- Ten of these hang the three lift-off covers of an instrument cabinet: 6,000 a year.
- Datum: the cover's inner face and the top of the cabinet's floor.
- Cover: 1.2 mm steel, about 3 kg, coated together with its hooks.
- Floor: 3 mm thick, its edge 0.3 mm behind the cover. Slots 27.2 mm long lie 12.0 to 15.2 mm behind the cover.
- Upper hooks enter the same slots in 3 mm lugs, which lie 1 mm lower under the hook and carry no weight.
- The cover can be lifted 13 mm at most, then must come free.
- The user can't see the slots while hanging the cover.
- Load: the cover's 31 N, possibly on one hook, and a pull outward.

Since the cover has to come off upward and then away, a Z of 1.5 mm DC01 does the job: a 24 mm leg to weld to the cover, an arm, and a tab that points down. It is laser cut and folded twice, and takes the cover's powder coat.

The arm lies flat on the floor from its first bend to the slot, so the weight hardly bends it. The tab stands 13.5 to 15 mm behind the cover, which leaves 0.2 mm at the back of the slot. The room in front of it takes the bend's 1.5 mm inside radius.

The tab drops 10 mm, 3 mm less than the lift, so it comes clear. It is 26 mm wide where it passes the floor, with 0.6 mm a side. Below that it tapers to 18 mm over 7 mm, so it finds its slot blind.

The model, in CadQuery:

```python
"""Cover hook."""

import cadquery as cq

SHEET = 1.5
HOOK_W = 26
HOOK_REACH = 15
HOOK_DROP = 10
HOOK_TAPER = (4, 7)
SIDES = (1, -1)

inner, outer = SHEET, 2 * SHEET  # bend radii
w, (aside, rise) = HOOK_W / 2, HOOK_TAPER

result = (
    cq.Workplane("XZ")
    .moveTo(0, 24)
    .lineTo(0, outer)
    .tangentArcPoint((outer, -outer))
    .lineTo(HOOK_REACH - SHEET - inner, 0)
    .tangentArcPoint((inner, -inner))
    .lineTo(HOOK_REACH - SHEET, -HOOK_DROP)
    .lineTo(HOOK_REACH, -HOOK_DROP)
    .lineTo(HOOK_REACH, -inner)
    .tangentArcPoint((-outer, outer))
    .lineTo(outer, SHEET)
    .tangentArcPoint((-inner, inner))
    .lineTo(SHEET, 24)
    .close()
    .extrude(w, both=True)
)

for s in SIDES:  # the tab finds its slot blind
    corner = (
        cq.Workplane("YZ")
        .polyline([(s * (w - aside), -HOOK_DROP), (s * w, -HOOK_DROP), (s * w, rise - HOOK_DROP)])
        .close()
        .extrude(HOOK_REACH)
    )
    result = result.cut(corner)
```
